A 5 V regulator on our robot needs cooling. It is a TO-220 type, 10 mm wide, with a 1.3 mm tab and an M3 hole. It supplies 0.25 A from a 12 V battery that reaches 14 V on charge.

The sink goes on the outer face of a plywood wall, on a post 35 mm wide whose top is 78 mm above its foot. The regulator must sit on the sink's inner side, above the post, with its hole 10 mm above the post's top. Its body starts 7 mm above the post, and its legs point up to 30 mm above it.

Rooms are at 30 °C at most, and air moves only by itself. We need a single piece.

The worst heat is (14 − 5) x 0.25 = 2.3 W. A short length of ribbed aluminium profile handles that, and sawing it needs no tooling.

The profile is 30 mm wide, so it fits the post, and 8 mm deep: a 3 mm base with six ribs, each 2 mm thick. I cut it to 104 mm. Set 6 mm above the post's foot, it lies on the wood for 72 mm and stands 32 mm above it, which leaves its bare back free for the regulator.

About 110 cm² is open to the air. At 6 W/m²K that means a rise of some 35 K, to be tested.

The middle groove is 6 mm wide, so the 5.5 mm heads of the two fixing screws sit on the base between the ribs. The regulator's M3 thread is tapped through the 3 mm base, 82 mm from the sink's own foot, so it needs no nut.

The model, in OpenSCAD:

```openscad
/* Heat sink. z = 0 is the sink's own foot, 6 mm above the post's foot, and y = 0 is its back.
SINK_Z counts from the floor, which is 62 mm below the post's foot. */

$fn = 96;
eps = 0.01;

SINK = [30, 8, 104];
SINK_BASE = 3;
SINK_GROOVES = [[-11.5, 3], [-6.5, 3], [0, 6], [6.5, 3], [11.5, 3]];  // middle and width
CLEAR = 3.2;  // for the 2.9 mm sink screws
SINK_SCREWS = [8, 56];  // heights
REGULATOR_SCREW = 3;
REGULATOR_Z = SINK[2] - 22;

module profile() {
    difference() {
        translate([-SINK[0] / 2, -SINK[1]])
            square([SINK[0], SINK[1]]);
        for (groove = SINK_GROOVES)
            translate([groove[0] - groove[1] / 2, -SINK_BASE - SINK[1]])
                square([groove[1], SINK[1]]);
    }
}

// A hole through the base, from the back into the middle groove.
module base_hole(d, z) {
    translate([0, eps, z])
        rotate([90, 0, 0])
            cylinder(d = d, h = SINK_BASE + 2 * eps);
}

difference() {
    linear_extrude(height = SINK[2])
        profile();
    for (z = SINK_SCREWS)
        base_hole(CLEAR, z);
    base_hole(REGULATOR_SCREW, REGULATOR_Z);
}
```
